Dirt enters a robot vacuum's dust bin through an opening 10.3 mm high and 66 wide, in a flat wall that slopes at 45°, and it must not fall back out when the blower stops or someone carries the bin to the waste. What closes it lies on the wall's inner side, facing up, opens by the air stream alone (about 2.6 kPa is available) and shuts by itself. It meets grit, hair and damp dust, and opens several times a day; one to a bin, 50,000 a year.

A hinged door with a spring would clog with hair. A piece of rubber sheet is door, hinge and seal in one, and on a wall that slopes at 45° its own weight lays it shut. It is NBR, cut on a steel-rule die.

It measures 20 x 72 mm with rounded corners. That covers the opening with 3 mm to spare at each end, about 6 below and nearly 4 above. The upper strip is glued to the wall, and the rest is free.

The sheet is 0.6 mm thick. With rubber of about 5 MPa stiffness, bending it open by 45° and lifting its 1.1 g takes roughly 0.45 kPa over the opening, about a sixth of the 2.6 kPa there is. Coarse grit under the edge can hold it slightly open until the next start blows it clear.

The part in build123d (millimetres):

```python
"""Bin flap."""

from build123d import *

THROAT_W = 66
THROAT_L = 12


def rect(x0, x1, y0, y1, r=0):
    with BuildSketch() as outline:
        with Locations(((x0 + x1) / 2, (y0 + y1) / 2)):
            RectangleRounded(abs(x1 - x0), abs(y1 - y0), r) if r else Rectangle(abs(x1 - x0), abs(y1 - y0))
    return outline.sketch


def rects(places, length, width, r=0):
    return Sketch([rect(x - length / 2, x + length / 2, y - width / 2, y + width / 2, r).face() for x, y in places])


def prisms(outline, z0, z1, angle=0, on=Plane.XY):
    """The outline from z0 to z1, drafted so that it narrows toward z1."""
    solids = []
    for face in outline.faces():
        solid = Solid.extrude(Pos(0, 0, z0) * face, (0, 0, z1 - z0))
        if angle:
            walls = [f for f in solid.faces() if abs(f.normal_at().Z) < 0.01]
            solid = solid.draft(walls, Plane(origin=(0, 0, z0), z_dir=(0, 0, z1 - z0)), angle)
        solids.append(on.location * solid)
    return solids


def pad(outline, z0, z1, angle=0, on=Plane.XY):
    add(prisms(outline, z0, z1, angle, on))


with BuildPart() as flap:
    pad(rects([(0, 0)], THROAT_L + 8, THROAT_W + 6, 2), 0, 0.6)

result = flap.part
```
